The knee motor of a walking machine pushes the patient's shin through this part. It stands on the leg link beside the shin and reaches round to the front, where a soft pad rests against it.

Datum is the middle of four M5 threads in the link, in a 24 × 62 mm pattern, the long side along the shin. Spacers 5 mm high stand on them. The pad's front lies 69 mm ahead of the datum, from about 45 to 105 mm inboard of the spacers. A strap ends at the front part's free edge, held by two M4 screws 60 mm apart. Padding covers the whole inside, so nothing may stand proud there, and skin must breathe.

The knee peaks at 90 N m, 142 mm above the datum: about 630 N forward on the pad's area. 120 a year.

An L bent from one strip does the job: a 58 mm flat on the spacers, a 40 mm inner radius that follows the limb, and a 60 mm flat in front of the shin. It is 86 mm wide, to take the screws with some edge left.

The push tries to open the L. 630 N on a 72.5 mm lever is 46 N m at the first pair of screws. Their countersinks leave 64 mm of the 5 mm sheet, which gives about 173 MPa. 5052-H32 typically yields near 190, but only about 160 is guaranteed, so at peak torque a shell of it can bend for good. Before any is made, the sheet must change to 5 mm 6061-T6, which is good for 240 and bends cold at this radius. That leaves a margin of about 1.4 at peak torque, which has to be tested. In 4 mm sheet it would yield.

All screws are countersunk from the inside, flush under the padding. Twelve 4 mm holes in the front flat let air through. The strip is laser cut and bent, its screw holes are drilled in a jig, and it is tumbled and anodised.

The model, in build123d:

```python
"""Shin shell. The origin lies on top of the spacers, 5 mm inboard of the datum; x runs to the rear, y along the shin and z inboard."""

from collections import namedtuple
from build123d import *

CLEAR = {3: 3.4, 4: 4.5, 5: 5.5, 6: 6.6, 8: 9, 10: 11}
SINK_D = {4: 9, 5: 11.2}  # countersinks for ISO 10642
Band = namedtuple("Band", "t w base ahead behind")
SHELL_SCREWS = [(x, y) for x in (-12, 12) for y in (-31, 31)]
SHELL_T = 5
SHELL_R = 40
SHELL_W = 86
CUFF_STUDS = ((0, -30), (0, 30))
SHIN_STUDS_AT = 12
SHIN_CUFF = (58, 60, 30, 23)
SHIN_SHELL = Band(SHELL_T, SHELL_W, SHIN_CUFF[0], (), ((SHELL_R, 90, SHIN_CUFF[1]),))
SHIN_VENTS = [(x, y) for x in range(25, 53, 9) for y in (-20, 0, 20)]
LOW = (Align.CENTER, Align.CENTER, Align.MIN)
CUT = Mode.SUBTRACT


def face(normal, at):
    """The face square to an axis at that coordinate, looking along normal; its points are given in the two other axes."""
    k, sign = "xyz".index(normal[1]), 1 if normal[0] == "+" else -1
    spot = lambda u, v: [u, v][:k] + [at] + [u, v][k:]
    return lambda points: [Plane(spot(*p), z_dir=[sign * (i == k) for i in range(3)]).location for p in points]


def drill(places, d, depth):
    with Locations(*[p * Pos(0, 0, -depth) for p in places]):
        Cylinder(d / 2, depth + 0.5, align=LOW, mode=CUT)


def countersink(places, d, depth):
    with Locations(*places):
        CounterSinkHole(CLEAR[d] / 2, SINK_D[d] / 2, depth, 90)


def bent(t, radius, angle):
    pivot = radius + t if angle > 0 else -radius
    return Pos(0, 0, pivot) * Rot(0, -angle, 0) * Pos(0, 0, -pivot)


def flats(band):
    """A band from end to end: the frame at the start of each flat, the flats' lengths, and the bends between them."""
    legs = [*(b[2] for b in band.behind[::-1]), band.base, *(b[2] for b in band.ahead)]
    bends = [b[:2] for b in (*band.behind[::-1], *band.ahead)]
    frames = [Location()]
    for leg, bend in zip(legs, bends):
        frames.append(frames[-1] * Pos(leg, 0, 0) * bent(band.t, *bend))
    home = Pos(-band.base / 2, 0, 0) * frames[len(band.behind)].inverse()
    return [home * f for f in frames], legs, bends


def on_flat(band, k, along, y=0):
    """A place on the outside of a band's flat, with z pointing away from it."""
    return flats(band)[0][k] * Pos(along, y, 0) * Rot(180, 0, 0)


def band_edge(band):
    """The band seen on its edge, in the XZ plane."""
    frames, legs, bends = flats(band)
    spot = lambda frame, z: ((p := (frame * Pos(0, 0, z)).position).X, p.Z)
    ends = [f * Pos(leg, 0, 0) for f, leg in zip(frames, legs)]
    with BuildSketch(Plane.XZ) as s:
        with BuildLine():
            for z in (0, band.t):
                for start, end in zip(frames, ends):
                    Line(spot(start, z), spot(end, z))
                for end, start, (radius, angle) in zip(ends, frames[1:], bends):
                    ThreePointArc(spot(end, z), spot(end * bent(band.t, radius, angle / 2), z), spot(start, z))
            for tip in (frames[0], ends[-1]):
                Line(spot(tip, 0), spot(tip, band.t))
        make_face()
    return s.sketch


def strip(part, band, corner=0):
    """Extrudes a band to its width, and rounds the corners of both ends."""
    extrude(band_edge(band), band.w / 2, both=True)
    frames, legs, _ = flats(band)
    tips = [f * Pos(x, y, band.t / 2) for f, x in ((frames[0], 0), (frames[-1], legs[-1])) for y in (-band.w / 2, band.w / 2)]
    if corner:
        fillet([min(part.edges(), key=lambda e: (e.center() - tip.position).length) for tip in tips], corner)


SHIN_STUDS = on_flat(SHIN_SHELL, 0, SHIN_STUDS_AT)
band = SHIN_SHELL
studs = SHIN_STUDS
vents = SHIN_VENTS

with BuildPart() as p:
    strip(p, band, 4)
    countersink(face("+z", SHELL_T)(SHELL_SCREWS), 5, SHELL_T + 1)
    countersink([studs * at for at in face("-z", -SHELL_T)(CUFF_STUDS)], 4, SHELL_T + 1)
    if vents:
        drill([on_flat(band, 0, *at) for at in vents], 4, SHELL_T)

result = p.part
```
